This is the turning half of a contactless seal on a 25,000 rpm milling spindle, exposed to chips and splashes. From the tool face, the shaft is 37.4 mm across, then 38.02 mm from 17 to 27.5 mm, where a nut begins; its tool socket is 16.5 mm deep and must stay true. Two opposed M6 screws stand 1.5 mm out of the shaft at 24 mm. The fixed half has ribs of 43.4 to 48.2 and 53.8 to 58.6 mm diameter with tips at 14.2 mm and a groove floor at 17.2 mm, inside a cap of 63.2 mm bore; a 41 mm hand-turned ring ends at 10.2 mm. Balance is corrected here on the finished spindle, and removal must not load the bearings; 200 a year.

The rim runs at 82 m/s, so the ring must stay tight on the shaft without pinching the socket. Its 38 mm bore is ground 0.02 mm under the seat and shrunk on; it grips only from 17 mm, behind the socket. Two 8 mm slots in the sleeve straddle the M6 screws, which key it.

The ribs and the 62.8 mm rim keep 0.2 mm from the fixed half and the cap, which gives five gaps in a row. A shallow 43 mm recess in front clears the hand-turned ring.

Six M3 threads in the front face, on a 51 mm circle, sit over the middle rib where the metal is thicker than at the grooves. They take balancing screws, and also a puller that stands on the tool face, so the pull never passes through the bearings. The material is stainless 420, turned and milled.

CAD program (CadQuery, mm):

```python
"""Labyrinth ring.

z runs along the shaft toward the nut; z = 0 lies 10.5 mm behind the tool face.
"""

from math import radians, tan
import cadquery as cq

m3_d, m3_pitch, m3_core = 3, 0.5, 2.5
drill_point = 140
edge_break = 0.3
first_bearing_z = 26
labyrinth_seat_d = 38
front_nut_w = 9
trim_depth = 3.2  # M3 threads for the screws that trim the balance
front_nut_z = first_bearing_z - front_nut_w
key_hole_angle = 90
gap, rib_w, rib_h = 0.2, 2.4, 3
labyrinth_d, labyrinth_hub_d, labyrinth_sleeve_d = 63, 43, 41
labyrinth_front, labyrinth_hub_z, labyrinth_floor = -1.5, 0.3, 3.5
groove_w = rib_w + 2 * gap
ring_grooves = [labyrinth_hub_d / 2 + k * (groove_w + rib_w) for k in range(2)]  # inner radii
cover_groove = ring_grooves[0] + gap + rib_w
labyrinth_wall_z = 10
sleeve_slot_w = 8  # the two M6 screws in the shaft key the labyrinth ring in two slots
trim_circle_d = 2 * cover_groove + groove_w  # under a rib; a puller that stands on the tool face takes these threads too
bolt_count = 6


def point_length(d, angle=drill_point):
    return d / 2 / tan(radians(angle / 2))


def tapped(d, pitch, core, depth):
    """The room of a blind tapped hole, from z = 0 up."""
    deep = depth + 2 * pitch
    return (
        cq.Workplane("XZ")
        .polyline([
            (0, 0), (d / 2, 0), (d / 2, depth), (core / 2, depth),
            (core / 2, deep), (0, deep + point_length(core)),
        ])
        .close()
        .revolve(360, (0, 0), (0, 1))
    )


labyrinth_ring_profile = [
    (labyrinth_seat_d / 2, labyrinth_hub_z), (labyrinth_hub_d / 2, labyrinth_hub_z),
    (labyrinth_hub_d / 2, labyrinth_front), (labyrinth_d / 2 - gap / 2, labyrinth_front),
    (labyrinth_d / 2 - gap / 2, labyrinth_floor + rib_h), (labyrinth_hub_d / 2, labyrinth_floor + rib_h),
    (labyrinth_hub_d / 2, labyrinth_wall_z), (labyrinth_sleeve_d / 2, labyrinth_wall_z + 1),
    (labyrinth_sleeve_d / 2, front_nut_z), (labyrinth_seat_d / 2, front_nut_z),
]

ring = (
    cq.Workplane("XZ")
    .polyline(labyrinth_ring_profile)
    .close()
    .revolve(360, (0, 0), (0, 1))
    .faces("<Z").edges().chamfer(edge_break)
    .edges("%CIRCLE").edges(cq.selectors.RadiusNthSelector(0)).chamfer(edge_break)  # both ends of the seat
)

for r in ring_grooves:
    ring = ring.cut(
        cq.Workplane("XY", origin=(0, 0, labyrinth_floor)).circle(r + groove_w).circle(r).extrude(rib_h)
    )

sleeve_slots = (
    cq.Workplane("XY", origin=(0, 0, labyrinth_wall_z))
    .transformed(rotate=(0, 0, key_hole_angle))
    .rect(labyrinth_d, sleeve_slot_w)
    .extrude(front_nut_z - labyrinth_wall_z)
)

trim_hole = tapped(m3_d, m3_pitch, m3_core, trim_depth).val()
trim_holes = (
    cq.Workplane("XY", origin=(0, 0, labyrinth_front))
    .polarArray(trim_circle_d / 2, key_hole_angle, 360, bolt_count)
    .eachpoint(lambda loc: trim_hole.moved(loc), useLocalCoordinates=True)
)

result = ring.cut(sleeve_slots).cut(trim_holes)
```
